The coils of a small switching transformer are wound on this former, which also carries the transformer on its circuit board. Measure from the board's face and the coil's centre. The ferrite core's centre leg, 8.9 x 3.6 mm, runs 7 mm above the board. The core's window is 15.4 mm long and 15.4 mm wide, and its underside is 3.7 mm above the board. The coils build up 1.78 mm all round, or 2.7 mm at one spot towards the board. Board holes of 1 mm wait for six 0.8 mm pins: four at ±2.5 and ±7.5 mm across, 9.5 mm to one end, and two at ±7.5 mm, 8.5 mm to the other. Mains wires are wrapped round the four. Two thick output wires leave past the two, at ±2.5 mm across, below the core. A capacitor stands 11.5 mm from the centre on the four-pin side. The pins go through a solder bath; 100,000 pieces a year.

Solder heat runs up the pins, so the former is phenolic, which does not melt, moulded round them. The pins sit 2 mm deep.

The tube has 0.1 mm of play round the core's leg and 1.2 mm walls, and its bore opens from the middle toward both ends so that two slides can leave it. Flanges of 1.2 mm leave 12.8 mm for winding. They end flush with the full coil, 15.1 mm wide in the 15.4 mm window.

Below the core, rails 19.4 mm wide hold the pins. They stand on feet at their ends and are relieved by 1.1 mm between them, which leaves room for the wrapped wires above the board. A notch 9.5 mm wide cuts right through the two-pin rail, so the output wires pass straight out, and a shallower one on the other side lets the mains wires down.

CAD program (FreeCAD, mm):

```python
"""Bobbin. It stands on z = 0, the board. Four pins end the mains windings; the two at the far end only carry it."""

import math

import FreeCAD as App
import Part
from FreeCAD import Vector

END_PLAY = 0.2
DRAFT = 0.5
CORE_W = 20
CORE_T = 6.6
CORE_UP = 7
WINDOW_DEEP = 7.7
CENTRE_W = 8.9
CENTRE_T = 3.6
FORMER_T, FORMER_PLAY, TUBE_R, RAIL_W, RAIL_UNDER, RAIL_RIM, FOOT_W = 1.2, 0.1, 1.6, 19.4, 1.1, 1.7, 1.3
PIN_D = 0.8
PIN_DEEP = 2
PIN_PITCH = 5
PRIMARY_ROW = -9.5
SUPPORT_ROW = 8.5
PINS = [(k * PIN_PITCH, PRIMARY_ROW) for k in (-1.5, -0.5, 0.5, 1.5)] + [(k * PIN_PITCH, SUPPORT_ROW) for k in (-1.5, 1.5)]
LAYERS = {"primary": 0.55, "layer": 0.05, "bias": 0.23, "barrier": 0.05, "secondary": 0.85, "wrap": 0.05}  # builds from the tube outward
TUBE_W, TUBE_T = (size + 2 * (FORMER_PLAY + FORMER_T) for size in (CENTRE_W, CENTRE_T))
COIL_L = 2 * (WINDOW_DEEP - FORMER_PLAY - FORMER_T)
LEAD_OUT, FULL_BUILD = TUBE_W / 2 - TUBE_R - END_PLAY, sum(LAYERS.values())
SLOPE = math.tan(math.radians(DRAFT))


def span(x0, x1, y0, y1, z, grow=0):
    """A rectangle between two pairs of coordinates, at height z, with each side moved out by grow."""
    x0, x1 = min(x0, x1) - grow, max(x0, x1) + grow
    y0, y1 = min(y0, y1) - grow, max(y0, y1) + grow
    return Part.makePolygon([Vector(x0, y0, z), Vector(x1, y0, z), Vector(x1, y1, z), Vector(x0, y1, z), Vector(x0, y0, z)])


def round_section(width, height, radius, y):
    """A rounded rectangle across the coil's axis, at y."""
    a, b = width / 2, height / 2
    c, d = a - radius, b - radius
    m = radius * math.sqrt(0.5)

    def at(x, z):
        return Vector(x, y, CORE_UP + z)

    return Part.Wire([
        Part.LineSegment(at(-c, -b), at(c, -b)).toShape(),
        Part.Arc(at(c, -b), at(c + m, -d - m), at(a, -d)).toShape(),
        Part.LineSegment(at(a, -d), at(a, d)).toShape(),
        Part.Arc(at(a, d), at(c + m, d + m), at(c, b)).toShape(),
        Part.LineSegment(at(c, b), at(-c, b)).toShape(),
        Part.Arc(at(-c, b), at(-c - m, d + m), at(-a, d)).toShape(),
        Part.LineSegment(at(-a, d), at(-a, -d)).toShape(),
        Part.Arc(at(-a, -d), at(-c - m, -d - m), at(-c, -b)).toShape(),
    ])


RAIL_TOP = CORE_UP - CORE_T / 2 - FORMER_PLAY

flange, notch = COIL_L / 2 + FORMER_T, LEAD_OUT + TUBE_R / 2
rails = [(COIL_L / 2, SUPPORT_ROW + RAIL_RIM), (-COIL_L / 2, PRIMARY_ROW - RAIL_RIM)]

rim_x, rim_z = TUBE_W / 2 + FULL_BUILD, TUBE_T / 2 + FULL_BUILD
bobbin = Part.makeBox(2 * rim_x, 2 * flange, 2 * rim_z, Vector(-rim_x, -flange, CORE_UP - rim_z))
top_edges = [e for e in bobbin.Edges if e.BoundBox.YLength > flange and e.CenterOfMass.z > CORE_UP]
bobbin = bobbin.makeFillet(TUBE_R + FULL_BUILD, top_edges)

# Pin rails and their feet
bobbin = bobbin.multiFuse([
    Part.makeLoft([
        span(-RAIL_W / 2, RAIL_W / 2, *ends, 0, -RAIL_TOP * SLOPE),
        span(-RAIL_W / 2, RAIL_W / 2, *ends, RAIL_TOP),
    ], True, True)
    for ends in rails
]).removeSplitter()
foot = (FOOT_W - RAIL_W / 2, RAIL_W / 2 - FOOT_W, -CORE_W, CORE_W)
bobbin = bobbin.cut(Part.makeLoft([span(*foot, 0), span(*foot, RAIL_UNDER, -RAIL_UNDER * SLOPE)], True, True))

# Room for the windings between the flanges, and the tube
room = (-RAIL_W / 2, RAIL_W / 2, -COIL_L / 2, COIL_L / 2)
for end in (0, 2 * CORE_UP):
    bobbin = bobbin.cut(Part.makeLoft([span(*room, CORE_UP), span(*room, end, CORE_UP * SLOPE)], True, True))
tube = Part.Face(round_section(TUBE_W, TUBE_T, TUBE_R, -flange)).extrude(Vector(0, 2 * flange, 0))
bobbin = bobbin.fuse(tube).removeSplitter()

# Bore, lead notches, and the room of the pins that are moulded in
bore_w, bore_t, bore_r = CENTRE_W + 2 * FORMER_PLAY, CENTRE_T + 2 * FORMER_PLAY, TUBE_R - FORMER_T
grow = flange * SLOPE
for end in (-flange, flange):
    bobbin = bobbin.cut(Part.makeLoft([
        round_section(bore_w, bore_t, bore_r, 0),
        round_section(bore_w + 2 * grow, bore_t + 2 * grow, bore_r + grow, end),
    ], True, True))
for ends in (rails[0], (-COIL_L / 2, -flange - TUBE_R / 2)):
    bobbin = bobbin.cut(Part.Face(span(-notch, notch, *ends, 0)).extrude(Vector(0, 0, CORE_UP - TUBE_T / 2)))
for x, y in PINS:
    bobbin = bobbin.cut(Part.makeCylinder(PIN_D / 2, PIN_DEEP, Vector(x, y, RAIL_UNDER)))

result = bobbin.removeSplitter()
Part.show(result)
```
